- Holds a stepper motor from the far side of a reducer plate and slides with it to tighten a short belt.
- Datum: driven pulley's axis x = 0; motor axis at x 62.1; z = 0 on the sliding bed.
- Motor: four M5 screws on a 47.14 mm square come up through slots and reach z 5.
- Travel: 2 mm each way along x.
- Bed: from x 31 to 93.5, 57 mm wide. A tongue 29 mm wide reaches to x 40.5, and a 6 mm post stands at x 80. The bed's corners beside the tongue, at x 31, are rounded to 3.2 mm. A cover lies at z 6.
- Tensioning: an M3 screw comes along x from outside, at z 2.9.
- The motor pulley's M3 set screws, at z 3.6, need a 1.5 mm key from the side.
- Belt: the strands together pull 116 N or more.
- 600 a year, dusty surroundings.

The plate is a nut for four motor screws that can be moved while they are slack. It is milled from 6061, 5.8 mm thick, so the cover above never clamps it.

It is a fork. Its mouth is 30 mm wide and runs along the 29 mm tongue with 0.5 mm each side, which keeps it roughly straight. Behind that, a slot 39 mm wide leaves room for the pulley. The slot ends at x 85.3, so it still clears the post by 0.3 mm at full travel.

The outline runs from x 33.5 to 91.5, with at least 2 mm to both ends of the bed. The corners of the fork's mouth are rounded to 3.2 mm, like the bed's corners beside the tongue. Sharp ones would strike those rounds after 1 mm of travel toward the driven pulley, not 2. Four M5 threads take 5 mm of screw. The M3 tensioning thread sits at mid-thickness in the 6.2 mm bridge that closes the fork. A 2.2 mm hole through one side lets the key reach the set screws.

The part in CadQuery (millimetres):

```python
"""Motor plate, drawn with the sliding bed at z = 4."""

import cadquery as cq

CENTRES = 62.1
MOTOR_PITCH = 47.14
PLATE_W = 57
PLATE_T = 10
PLATE_BED = 4
PLATE_END = 91.5
TENSION_Z = 6.9
SET_SCREW_Z = 7.6

thick = PLATE_T - PLATE_BED - 0.2

plate = (
    cq.Workplane("XY", origin=(33.5, 0, PLATE_BED))
    .box(PLATE_END - 33.5, PLATE_W, thick, centered=(False, True, False))
    .edges("|Z and <X")
    .fillet(2)
    .edges("|Z and >X")
    .fillet(3)
)

slot = cq.Workplane("XY", origin=(CENTRES, 0, PLATE_BED)).slot2D(7.4 + 39, 39).extrude(thick)
mouth = cq.Workplane("XY", origin=(45, 0, PLATE_BED)).rect(30, 30).extrude(thick)
plate = plate.cut(slot.union(mouth))
plate = (
    plate.edges("|Z")
    .edges(cq.selectors.BoxSelector((33, -16, 0), (34, 16, PLATE_T)))
    .fillet(3.2)  # the fork's mouth clears the rounds beside the tongue
)

motor_holes = (
    cq.Workplane("XY", origin=(CENTRES, 0, PLATE_BED))
    .rarray(MOTOR_PITCH, MOTOR_PITCH, 2, 2)
    .circle(5 / 2)
    .extrude(thick)
)
tension_hole = cq.Workplane("YZ", origin=(PLATE_END, 0, TENSION_Z)).circle(3 / 2).extrude(-8)
# lets a key reach the motor pulley's set screws
key_hole = cq.Workplane("XZ", origin=(CENTRES, PLATE_W / 2, SET_SCREW_Z)).circle(2.2 / 2).extrude(PLATE_W / 2)

result = plate.cut(motor_holes).cut(tension_hole).cut(key_hole)
```
